A spraying drone carries each lift rotor on an arm that folds part way out, and this is the fixed inner length. All distances are from the aircraft's centre. The arm runs from 30 to 500 mm. Two 22 mm long clamp blocks, centred at 42 and 112 mm in a space 30 mm high, grip it, and each has a 3 mm pin entering from the side, at 48.5 and 118.5 mm. At the outer end a fold fitting enters by 30 mm, with an M3 thread on top at 476 mm. Clamps and fitting will be made to suit the arm. The rotor lifts 120 N at 778 mm. Under that load the outer end may rise 8 mm at most. Power leads in a bundle about 10 mm thick pass inside. The yearly need is 1,600, for use in rain and spray.

Stiffness settles the section. From the clamp's edge at 123 mm, the free length is 377 mm, with 120 N and 33 N·m at its end. A 25 × 2 mm aluminium tube rises 6.6 mm there; a 20 × 2 mm tube would rise 14 mm. The 25 mm tube also leaves 2.5 mm of clamp above and below it in the 30 mm space.

The moment at the clamp's edge is 120 N × 0.655 m = 79 N·m, or 102 MPa. The screw hole lies in the most stressed fibre on top. Its nominal 52 MPa may treble at the hole's edge to about 155 MPa, still far below the yield of 7075-T6.

The arm is stock tube, sawn to 470 mm and drilled, so it needs no tooling and weighs 191 g. It is anodised after drilling, because bare 7075-T6 corrodes in rain and spray. The two 3 mm pin holes go through one side wall only, at mid-height, where vertical bending hardly stresses the tube. The 21 mm bore passes the leads easily.

The part in CadQuery (millimetres):

```python
"""Inner arm. x runs outward from the tube's inner end, which lies 30 mm from the aircraft's centre; z is up."""

import cadquery as cq

FOLD_R = 522
CLEAR = {3: 3.4, 4: 4.5, 5: 5.5}  # clearance holes, ISO 273
TUBE_D, TUBE_WALL = 25, 2
TUBE_START = 30
CLOCK_AT = 24  # the screw that clocks a spigot, from the tube's end
FOLD_HALF = 22
CLAMP_AT = (42, 112)
ROOT_PIN_D = 3
ROOT_PIN_AT = 6.5

INNER_L = FOLD_R - FOLD_HALF - TUBE_START
INNER_CLOCKS = [INNER_L - CLOCK_AT]
ROOT_PINS = [r + ROOT_PIN_AT - TUBE_START for r in CLAMP_AT]

tube = cq.Workplane("YZ").circle(TUBE_D / 2).circle(TUBE_D / 2 - TUBE_WALL).extrude(INNER_L)

# clocking screw, through the top wall only
clocks = cq.Workplane("XY").pushPoints([(x, 0) for x in INNER_CLOCKS]).circle(CLEAR[3] / 2).extrude(TUBE_D)

# root pins, through the -y wall only
pins = cq.Workplane("XZ").pushPoints([(x, 0) for x in ROOT_PINS]).circle(ROOT_PIN_D / 2).extrude(TUBE_D)

result = tube.cut(clocks).cut(pins)
```
